Design the roof over our chip conveyor's head, 200 a year, splashed with coolant from below. In mm, x is from the belt's middle, y from the tail axle.

- Two walls carry it: outer faces x ±286, level from y 3,619.5 to 4,390.
- The slide lid folds over its rear; tabs 40×2 drop in at x ±200, y 3,655.
- The flip lid slopes 60° down from the walls' front corner. Its cam, 6 thick, radius 37, swings through at x −130 about y 4,378, 9 above the walls.
- Switch screws, M4: x −120 and −140, y 4,315. Lifting eyes, M8: x ±268, y 4,335; they screw into tapped pads under the roof, which are welded to the walls.
- On top stand hinges, a switch bracket and two motor bars, x −94 to 306. The drive chain pulls the motor down with 1,330 N at x 354.
- Seven cable bridges, tabs 4×3, 24 apart, at x/y/angle: −125/3,672/0°, 125/3,810/90°, 125/3,950/90°, −180/3,838/150°, −140/4,070/255°, −200/3,950/235°, −250/3,825/270°.

Nearly everything here stands on the roof or passes through it, so it is one flat sheet, 572 × 762.5 × 3 mm, laser cut from S235 with all its openings. The walls carry its long edges, so it has no folds.

The chain pulls on the motor outside the right wall, so the motor's bars lever upward inside: 1,330 × 68 / 380 = 240 N at their inner ends, for the sheet to hold down.

- **Ends:** the rear edge starts 5 mm in from the walls' corner, clear of the slide lid's fold. The front edge stops 3 mm short, which leaves about 1 mm under the flip lid's slope.
- **Lid slots:** 46 × 8 mm for 40 × 2 mm tabs, so the lid drops in without exact aim.
- **Cam slot:** 9 mm wide, 1.5 mm a side, and open at the front edge because the cam's circle runs out there.
- **Bridge slots:** 3.25 mm wide, so the tabs locate each bridge and its angle.

The outline is broken by 0.4 mm for the hands.

The part in CadQuery (millimetres):

```python
"""Head top. Origin under the middle of its rear edge, level with the walls' top and 3,624.5 from the tail axle."""

import math
import cadquery as cq

T = 3  # casing and pan
COVER_T = 2  # lids and guards
SHEET_BREAK = 0.4  # ground on the open cut edges of pieces that are too large to tumble
CASE_W = 572
SLOPE = 60
SIN = math.sin(math.radians(SLOPE))
COS = math.cos(math.radians(SLOPE))
TAN = math.tan(math.radians(SLOPE))
RISE = 1549
HEAD_TOP = RISE - COVER_T
HEAD_END = 4390
LID_Y = 3000
LID_Z = 475
LID_L = (RISE - LID_Z) / SIN
LID_SEAT = COVER_T  # the lid lies flat on the walls, whose broken edges clear its bends
LID_TAB_X = 200
LID_TAB_AT = 36
LID_TAB_SLOT = (46, 8, 2)
EYE_X = 268
HEAD_EYE_Y = 4335
HINGE_D = 12
CLEAR_M4 = 4.5
CLEAR_M8 = 9
INTERLOCK_X = -130
INTERLOCK_PLAY = 0.5
LID_CAM_R = 37
LID_CAM_NOTCH = 31.5
LID_CAM_SLOT = 9
LIMIT_CENTRES = 20
LIMIT_FREE = 31
BRIDGE_NOTCH = (20, 4, 1.5)
BRIDGE_TAB = 4
BRIDGE_PLAY = 0.25

SHOULDER_Y = LID_Y + LID_SEAT / SIN + (HEAD_TOP - T - LID_Z) / TAN
HEAD_TOP_Y = SHOULDER_Y + 5
FLIP_Y = HEAD_END - (T + HINGE_D / 2) / TAN - HINGE_D / 2 / SIN
INTERLOCK_Y = FLIP_Y - LID_CAM_NOTCH - INTERLOCK_PLAY - LIMIT_FREE


def slotted(blank, tie_bridges):
    """A sheet with the slots for the tabs of its tie bridges."""
    for x, y, way in tie_bridges.values():
        slots = (
            cq.Workplane("XY")
            .transformed(offset=(x, y - HEAD_TOP_Y, 0), rotate=(0, 0, way))
            .rarray(BRIDGE_NOTCH[0] + BRIDGE_TAB, 1, 2, 1)
            .slot2D(BRIDGE_TAB + T + BRIDGE_PLAY, T + BRIDGE_PLAY)
            .extrude(T)
        )
        blank = blank.cut(slots)
    return blank


def head_top_blank():
    top = (
        cq.Workplane("XY")
        .box(CASE_W, HEAD_END - T - HEAD_TOP_Y, T, centered=(True, False, False))
        # the lid's cam swings through this slot
        .pushPoints([(INTERLOCK_X, FLIP_Y - HEAD_TOP_Y)])
        .slot2D(2 * LID_CAM_R + LID_CAM_SLOT, LID_CAM_SLOT, 90)
        .cutBlind(T)
        # the outline is broken on both sides, the holes stay sharp
        .faces("|Z").edges().chamfer(SHEET_BREAK)
        .pushPoints([(-EYE_X, HEAD_EYE_Y - HEAD_TOP_Y), (EYE_X, HEAD_EYE_Y - HEAD_TOP_Y)])
        .circle(CLEAR_M8 / 2)
        .cutBlind(T)
        .pushPoints([(INTERLOCK_X + side * LIMIT_CENTRES / 2, INTERLOCK_Y - HEAD_TOP_Y) for side in (-1, 1)])
        .circle(CLEAR_M4 / 2)
        .cutBlind(T)
    )
    length, width, corner = LID_TAB_SLOT
    lid_slots = (  # the slide lid hangs in these
        cq.Workplane("XY", origin=(0, LID_Y + LID_L * COS + LID_TAB_AT - HEAD_TOP_Y, 0))
        .rarray(2 * LID_TAB_X, 1, 2, 1)
        .box(length, width, T, centered=(True, True, False))
        .edges("|Z").fillet(corner)
    )
    return slotted(top.cut(lid_slots), TOP_BRIDGES)


TOP_BRIDGES = {  # x, y, way
    "bracket": (-125, 3672, 0),
    "controls": (125, 3810, 90),
    "motor": (125, 3950, 90),
    "cord": (-180, 3838, 150),
    "rear": (-140, 4070, 255),
    "cover": (-200, 3950, 235),
    "edge": (-250, 3825, 270),
}

result = head_top_blank()
```
